Each digit of a prosthetic hand has a small gearmotor lying beside its drive screw. This gear takes the motion onto the screw.

- Mating pinion: stainless steel, 21 teeth, module 0.5, 20 degrees, on an axis 11.0 mm away.
- Screw end: 3.0 mm in diameter with a flat 1.0 mm from its axis. A shoulder and a clip groove leave 2.5 mm between them.
- The gear is pushed on from the free end and must come off again for service.
- Torque up to 100 mN m, both ways, at up to 800 rpm.
- Free radius round the screw's axis: 6.5 mm.
- Light grease, no cover of its own, quiet running wanted.
- Five in each hand: 1,500 a year.

With 21 teeth on the pinion and 11.0 mm between axes, module 0.5 leaves 23 teeth here. The tip diameter is 12.5 mm, which clears the free radius by 0.25 mm. Having no common factor with 21, the count also spreads wear over all the teeth.

At 100 mN m the tooth force is 0.1 / 0.00575 = 17 N. Over a 2.5 mm face that bends the teeth to roughly 42 MPa, so free-cutting brass is enough. It also runs well against a stainless pinion. The blanks are turned, their bores broached and the teeth hobbed.

The teeth are thinned by 0.04 mm for backlash. The D-bore is 0.015 mm larger than the shaft all round, so the gear slides on by hand while the flat carries the torque. A chamfer on the leading face opens the mouth to 3.4 mm.

The part in build123d (millimetres):

```python
"""Screw gear."""

import math
from build123d import *

MODULE = 0.5
GEAR_TEETH = 23
GEAR_W = 2.5
BACKLASH = 0.04
GEAR_PLAY = 0.015
SHAFT_D = 3
SHAFT_FLAT = 1
GEAR_MOUTH = 3.4
LEAD_IN = 0.3
DOWN = (Align.CENTER, Align.CENTER, Align.MAX)


def lead_in(d, edge=LEAD_IN):
    """A chamfer on the mouth of a bore at each current place; z points out of the bore."""
    Cone(d / 2 - edge, d / 2 + edge, 2 * edge, align=DOWN, mode=Mode.SUBTRACT)


def box_corners(u0, u1, v0, v1):
    return [(u0, v0), (u1, v0), (u1, v1), (u0, v1)]


teeth = GEAR_TEETH

pitch, pressure = MODULE * teeth / 2, math.radians(20)
base, root, tip = pitch * math.cos(pressure), pitch - 1.25 * MODULE, pitch + MODULE

def flank(r, tooth, side):
    roll = math.acos(min(base / r, 1))
    half = (math.pi * MODULE / 2 - BACKLASH) / (2 * pitch) + math.tan(pressure) - pressure - math.tan(roll) + roll
    turn = 2 * math.pi * tooth / teeth + side * half
    return (r * math.cos(turn), r * math.sin(turn))

with BuildPart() as gear:
    with BuildSketch():
        with BuildLine():
            for k in range(teeth):
                for side in (-1, 1):
                    ThreePointArc(flank(base, k, side), flank(pitch, k, side), flank(tip, k, side))
                Line(flank(tip, k, -1), flank(tip, k, 1))
                Polyline(flank(base, k, 1), flank(root, k, 1), flank(root, k + 1, -1), flank(base, k + 1, -1))
        make_face()
    extrude(amount=GEAR_W, dir=(0, 0, 1))
    with BuildSketch():  # bore with a flat
        Circle(SHAFT_D / 2 + GEAR_PLAY)
        Polygon(*box_corners(SHAFT_FLAT + GEAR_PLAY, SHAFT_D, -SHAFT_D, SHAFT_D), align=None, mode=Mode.SUBTRACT)
    extrude(amount=GEAR_W, mode=Mode.SUBTRACT)
    with Locations(((SHAFT_FLAT - SHAFT_D / 2) / 2, 0, GEAR_W)):
        lead_in(GEAR_MOUTH - 2 * LEAD_IN)

result = gear.part
```
